A delivery robot's drive wheels are reached through an arched opening in each side of its base. This part closes the opening and takes the first knock from luggage and lift doors.

Datum: floor level under the robot's axis; x outward, y along the robot, z up, in mm.
- Tyre: outer face at x = 218, diameter 165, centre at z = 82.5; it moves 5 up and 16 down.
- Opening: 291 wide, top at z = 270.5, upper corners of 115.5 radius. Below z = 122 its sides curve in at 70.5 radius, to 262 apart at the base's lower edge, z = 79. Round its edge the base wall's inside lies between x = 190 and 221. The base is 244 to the side at its widest.
- Two 5 mm ribs will be bonded inside, at z = 83 to 88 and 247 to 252, and fix it to the frame.
- Load: 100 N inward at z = 245.
- 2,000 a year, half for each side; tooling must stay cheap.

One forming tool should do for both sides, so the cover is symmetrical fore and aft: turned half round, the left one fits the right. It is vacuum-formed in ABS with a 3 mm wall, from somewhat thicker sheet to allow for the draw.

The face is a shallow dome of 700 mm radius. A flat panel this size would drum and dent; the dome is stiffer and forms evenly. It reaches x = 252, 8 mm outside the base, so it meets a lift door first, and its inside stays 31 mm from the tyre at the middle. The upper rib lies almost at the height of the 100 N load, so the wall there has little to bend over.

The sides have 3 degrees of draft to leave the tool, and a 9 mm radius runs round the face. They reach in to x = 188, 2 mm or more behind the base wall, so their cut edge is hidden. A seam stays open round the cover: 0.5 mm at x = 188, which the draft widens to between 0.6 and 2.2 mm at the wall's inside. The foot is sawn off at z = 70.

The model, in CadQuery:

```python
"""Wheel cover."""

import math
import cadquery as cq

WALL = 3                    # thermoformed ABS
DRAFT = 3                   # walls of formed pans
ARCH_HALF, ARCH_Z, ARCH_CORNERS = 145, (52, 270), (70, 115)        # wheel cover
COVER_X, COVER_FOOT, COVER_DOME, COVER_DOME_Z = (188, 252), 70, 700, 110
FAR = 600


def tan(degrees):
    return math.tan(math.radians(degrees))


def arch(less=0):
    """The wheel cover seen from the side."""
    half, low, high = ARCH_HALF - less, ARCH_Z[0] + less, ARCH_Z[1] - less
    return (
        cq.Sketch()
        .polygon([(-half, low), (half, low), (half, high), (-half, high), (-half, low)])
        .vertices("<Y")
        .fillet(ARCH_CORNERS[0] - less)
        .reset()
        .vertices(">Y")
        .fillet(ARCH_CORNERS[1] - less)
        .reset()
    )


def cover_body(inset=0):
    """A drafted arch under a shallow dome."""
    start, end = COVER_X[0] - 10, COVER_X[1] + 5
    dome = (
        cq.Workplane("XY")
        .sphere(COVER_DOME - inset)
        .rotate((0, 0, 0), (0, 0, 1), 180)
        .translate((COVER_X[1] - COVER_DOME, 0, COVER_DOME_Z))
    )
    return (
        cq.Workplane("YZ", origin=(start, 0, 0))
        .placeSketch(arch(inset - 10 * tan(DRAFT)))
        .extrude(end - start, taper=DRAFT)
        .intersect(dome)
        .faces("%SPHERE")
        .edges()
        .fillet(9 - inset)
    )


zone = (
    cq.Workplane("XY")
    .box(FAR, 2 * FAR, FAR, centered=(False, True, False))
    .translate((COVER_X[0], 0, COVER_FOOT))
)

result = cover_body().intersect(zone).cut(cover_body(WALL))
```
